A packing support consists of a wooden lath in a foam sleeve, both 1,300 mm long and flush at the ends. The lath can slide out when the support is carried, and its bare ends can scratch paint and soak up rain. This part closes one end.

- From the centre of the end face: the lath is 48 × 24 mm; the sleeve round it is 68 × 44 mm outside, with 6 mm corner radii.
- The closure must not stand out beyond the sleeve's sides, where steel panels lie close by.
- It has to hold the lath in during handling by one person.
- It is discarded after one journey, and 6,000 are needed a year.

A flat pad over the whole end is the simplest closure. I cut it from 10 mm foam sheet with one stroke of a steel-rule die, which suits soft sheet and costs little to set up.

Its outline is the sleeve's own, 68 × 44 mm with 6 mm corners, so nothing stands out at the sides. It laps the sleeve's 10 mm wall all round, which gives about 1,800 mm² of foam to glue to foam. The joint does not depend on sticking to damp wood.

A plug pushed into the bore was the other choice, but it would need a shorter lath. At 10 mm thick, the pad also cushions the lath's end if the support is dropped on it.

The part in build123d (millimetres):

```python
"""Wrap end."""

from build123d import *

BEARER_W, BEARER_H = 48, 24
WRAP_T, WRAP_R = 10, 6  # thickness of the sleeve's wall and of this pad; corner radius of both
WRAP_W = BEARER_W + 2 * WRAP_T
WRAP_H = BEARER_H + 2 * WRAP_T

with BuildPart() as end:
    with BuildSketch():
        RectangleRounded(WRAP_W, WRAP_H, WRAP_R)
    extrude(amount=WRAP_T)

result = end.part
```
